- Job: carries one guide rail and the drive rack along a 2 m section of a robot's floor track, and keeps the two parallel.
- Datum: centreline of the supporting steel beam, which is 100 mm wide.
- Rail: 34 mm wide, centred on the datum, M8 screws every 80 mm. The carriage's blocks pass 7.5 mm above the rail's seat.
- Rack: 30 x 30 mm, its back 50 mm from the datum, teeth facing away from the rail. M8 screws every 125 mm, 11 mm from its back.
- Sheet cover on the opposite edge, 50 mm from the datum: screws at mid-length and 900 mm to each side, 9.5 mm below the rail's seat.
- Sections meet on end plates 2,000 mm apart; nothing else of the welded frame may touch the next section. Rail and rack run on across the joint, so both rows of screws start half a pitch from it.
- Peak load: 5 kN along the rack, 1.8 kN pressing it toward the rail.
- 1,800 a year.

Rail and rack must share one reference, so I put a rib between them: 33 mm wide, from the rail's flank at 17 mm to the rack's back at 50. The 1.8 kN presses the rack onto it. At 6 mm high it passes 1.5 mm under the blocks.

The pad is S235 flat bar, which welds to the beam. It is milled after welding and stress relief, so both seats and the rib's two flanks come out straight together.

It is 130 mm wide and overhangs the beam by 30 mm under the rack. The rack's screw line then lies 11 mm outside the beam, and its threads run through into the open. At 19 mm thick it holds 13 mm of an M8 screw, 1.6 diameters, with room below the tip. Three M5 threads in the outer edge take the cover.

The length is 1,999 mm, half a millimetre short at each end, so that only the end plates meet.

The part in FreeCAD (millimetres):

```python
"""Rack pad."""

import math
import FreeCAD as App
import Part
from FreeCAD import Vector


def row_of(length, pitch, y=0):
    """Holes along a bar, from half a pitch inside each end."""
    return [((k + 0.5) * pitch - length / 2, y) for k in range(length // pitch)]


SECTION = 2000
RAIL_Y = 270
BEAM_W = 100
BED_SIDE = RAIL_Y + BEAM_W / 2
PAD_T, RACK_PAD_W = 19, 130
BEAM_L, DATUM_H = SECTION - 1, 6  # only the sections' end plates meet; a rib lines up the rack and the rail
COVER_T = 2
RAIL_W = 34
RACK_SIZE = 30
RAIL_HOLES, RACK_HOLES = 80, (125, 11)  # their standard pitches, and the distance from the rack's back
RACK_BACK = -BED_SIDE + RACK_PAD_W - RACK_SIZE
DATUM_Y = (RAIL_W / 2, RACK_BACK + RAIL_Y)

# M8 screws hold the rail and the rack, M5 x 10 screws the cover
SCREW_D = 8
COVER_D, COVER_LENGTH, COVER_PITCH = 5, 10, 0.8
TAP_DEPTH = math.ceil(COVER_LENGTH - COVER_T + 1.5 * COVER_PITCH)
DRILL_DEPTH = math.ceil(TAP_DEPTH + 2 * COVER_PITCH)
CORE_D = round(COVER_D - COVER_PITCH + 0.01, 1)


def holes(points, diameter, depth, way):
    return [Part.makeCylinder(diameter / 2, depth, point, way) for point in points]


pad = Part.makeBox(BEAM_L, RACK_PAD_W, PAD_T, Vector(-BEAM_L / 2, -BEAM_W / 2, 0))
datum = Part.makeBox(BEAM_L, DATUM_Y[1] - DATUM_Y[0], DATUM_H, Vector(-BEAM_L / 2, DATUM_Y[0], PAD_T))
pad = pad.fuse(datum).removeSplitter()

# Rail and rack threads go through the pad
rail_points = [Vector(x, y, 0) for x, y in row_of(SECTION, RAIL_HOLES)]
rack_points = [Vector(x, RACK_BACK + RAIL_Y + y, 0) for x, y in row_of(SECTION, *RACK_HOLES)]
pad = pad.cut(holes(rail_points + rack_points, SCREW_D, PAD_T, Vector(0, 0, 1)))

# Cover threads go into the pad's front edge
cover_points = [Vector(x, -BEAM_W / 2, PAD_T / 2) for x in (-900, 0, 900)]
pad = pad.cut(holes(cover_points, COVER_D, TAP_DEPTH, Vector(0, 1, 0)))
pad = pad.cut(holes(cover_points, CORE_D, DRILL_DEPTH, Vector(0, 1, 0)))

result = pad
Part.show(result)
```
